Couplings can push a motor's shaft back with 70 N, and this part must keep the front bearing's outer ring in its seat when they do. Taking the bearing's rear face as datum, the outer ring is 32 mm across and offers a flat from 27 mm outwards, the inner ring turns with a 20.4 mm edge, and the housing round the bearing has a 49.4 mm recess whose floor lies 0.2 mm in front of that face, with three M3 threads on a 40 mm circle, 120 degrees apart. Behind it about 40 mm are free, the inside of the motor is dry and warm, and 1,500 are needed a year.

A flat ring, 49 mm outside and 28 mm inside, does the job. It presses on the outer 2 mm of the bearing ring and stays 3.8 mm clear of the turning inner ring. The bearing stands 0.2 mm above the recess, so the screws load the bearing and not the housing.

Between the screws at radius 20 and the bearing's edge at 16 the ring is loaded in bending. At 4 mm of mild steel S235 it stays stiff, so the clamping spreads between the three screws. Aluminium of that thickness would bend three times as far.

The outline has only circles, so it is cut by laser from plate; 1,500 a year don't pay for a press tool. Tumbling takes off burrs that could get into the bearing, and zinc keeps off rust. The holes are 3.4 mm, with 2.8 mm of metal outside them.

The part in FreeCAD (millimetres):

```python
"""Bearing retainer. It clamps the front bearing's outer ring against its shoulder"""

from math import cos, radians, sin

import FreeCAD as App
import Part
from FreeCAD import Vector

BEARING_RELIEF_D = 28
RETAINER_D = 49
RETAINER_T = 4
RETAINER_AT = 20
RETAINER_ANGLES = (90, 210, 330)
CLAMP_BORE = 3.4


def polar(r, angle):
    return r * cos(radians(angle)), r * sin(radians(angle))


RETAINER_HOLES = [polar(RETAINER_AT, a) for a in RETAINER_ANGLES]


def make_ring(outside, bore, width):
    """A plain ring standing on z = 0."""
    ring = Part.makeCylinder(outside / 2, width)
    return ring.cut(Part.makeCylinder(bore / 2, width + 2, Vector(0, 0, -1)))


retainer = make_ring(RETAINER_D, BEARING_RELIEF_D, RETAINER_T)
retainer = retainer.cut(
    [Part.makeCylinder(CLAMP_BORE / 2, RETAINER_T + 2, Vector(x, y, -1)) for x, y in RETAINER_HOLES]
)

result = retainer
Part.show(result)
```
